This piece carries two live charging contacts behind a vehicle's rear service panel. Positions are (sideways from the middle, height above the floor), in mm.

The panel is 1.5 mm steel, bowed outward, 900 in radius inside. Its windows, 56 × 50, are at (±52, 84). Behind each goes a copper plate, 54 × 48 × 3, its corners rounded to a radius of 6, with an M6 stud to the rear. The dock's fingers press on it with about 50 N. A flat metal bar laid on the panel must not bridge the contacts.

Also behind the panel are a charging socket at (0, 78), with a nut 30 across corners, and a row of ports that fills ±54 from 128 upward. The M3 nut of their shield screw sits at (18, 126). A dust cap's tether is screwed on at (−9, 99).

The opening behind the panel is 268 wide, from 52 to 150 high. The contacts carry 48 V and 25 A. We build 300 a year.

The block has to insulate, so it is acetal, milled from 25 mm plate. Moulding isn't worth a tool for 300 a year.

It measures 264 × 92 mm and passes through the opening. The front is milled to the panel's 900 mm radius, so it lies snugly against the sheet.

Each contact lies in a pocket the size of its window, on an 8 mm floor, with a 6.6 mm hole for the stud. The copper ends up 12 to 15 mm behind the panel's face, out of reach of a flat bar. Between each pocket and the socket's bore 6 mm of acetal remain.

That bore is 36 mm, which clears the socket's nut. A notch 112 mm wide, from 122 mm upward, makes room for the ports and for the shield screw's nut, which reaches down to 123 mm.

Four tapping screws hold the block to the panel against the dock's 100 N, and a fifth takes the tether. Their 3.1 mm pilots are drilled square to the bowed face, so that the heads seat flat.

The model, in FreeCAD:

```python
"""Contact block."""

import math
import FreeCAD as App
import Part
from FreeCAD import Vector

SIDES = (-1, 1)  # left, right
CLEAR = {3: 3.4, 4: 4.5, 5: 5.5, 6: 6.6, 8: 9, 10: 11, 12: 12.5}
HALF_L = 425
END_R = 900
BLOCK_PILOT = 3.1
CONTACT_X = 52
CONTACT_Z = 84
CONTACT_WINDOW = (56, 50)
SOCKET_Z = 78
TETHER_SCREW = (-9, 99)
BLOCK_SCREWS = [(s * x, z) for x, z in ((124, 115), (64, 137)) for s in SIDES]
BLOCK_X, BLOCK_Z0, BLOCK_Z1, BLOCK_BACK, BLOCK_FLOOR, BLOCK_NOTCH, BLOCK_BORE = 132, 54, 146, 400, 8, (112, 122), 36


def end_wall(end, x, z, out=0):
    """On a bowed end of the vehicle, at the panel's inner face: Z outward, Y up."""
    way = Vector(x / END_R, end * math.sqrt(1 - (x / END_R) ** 2), 0)
    up = Vector(0, 0, 1)
    return App.Placement(Vector(0, end * (HALF_L - END_R), z) + way * (END_R + out),
                         App.Rotation(up.cross(way), up, way, "ZXY"))


def rounded_slab(size, r, z0, height, place):
    x, y = place
    box = Part.makeBox(size[0], size[1], height, Vector(x - size[0] / 2, y - size[1] / 2, z0))
    return box.makeFillet(r, [e for e in box.Edges if e.BoundBox.ZLength > height / 2])


BLOCK_PLACE = App.Placement(Vector(0, -BLOCK_BACK, 0), App.Rotation(Vector(1, 0, 0), 90))  # its back is z = 0, and y is the height above the floor
BLOCK_PILOTS = [BLOCK_PLACE.inverse() * end_wall(-1, x, z, 1) for x, z in BLOCK_SCREWS + [TETHER_SCREW]]  # from 1 mm outside the crown


def make_contact_block():
    crown = HALF_L - BLOCK_BACK
    side = crown - END_R + math.sqrt(END_R ** 2 - BLOCK_X ** 2)
    right = Vector(BLOCK_X, BLOCK_Z0, side)
    left = Vector(-BLOCK_X, BLOCK_Z0, side)
    profile = Part.Wire([
        Part.Arc(left, Vector(0, BLOCK_Z0, crown), right).toShape(),
        *Part.makePolygon([right, Vector(BLOCK_X, BLOCK_Z0, 0), Vector(-BLOCK_X, BLOCK_Z0, 0), left]).Edges,
    ])
    block = Part.Face(profile).extrude(Vector(0, BLOCK_Z1 - BLOCK_Z0, 0))

    for s in SIDES:
        block = block.cut(rounded_slab(CONTACT_WINDOW, 5.5, BLOCK_FLOOR, crown, (s * CONTACT_X, CONTACT_Z)))
    notch = (BLOCK_NOTCH[0], 2 * (BLOCK_Z1 - BLOCK_NOTCH[1]))
    block = block.cut(rounded_slab(notch, 5.5, -1, crown + 2, (0, BLOCK_Z1)))

    block = block.cut(Part.makeCylinder(BLOCK_BORE / 2, crown + 2, Vector(0, SOCKET_Z, -1)))
    for s in SIDES:
        block = block.cut(Part.makeCylinder(CLEAR[6] / 2, crown + 2, Vector(s * CONTACT_X, CONTACT_Z, -1)))
    for place in BLOCK_PILOTS:
        drill = Part.makeCylinder(BLOCK_PILOT / 2, 31, Vector(0, 0, -31))
        block = block.cut(drill.transformed(place.toMatrix()))
    return block


result = make_contact_block()
Part.show(result)
```
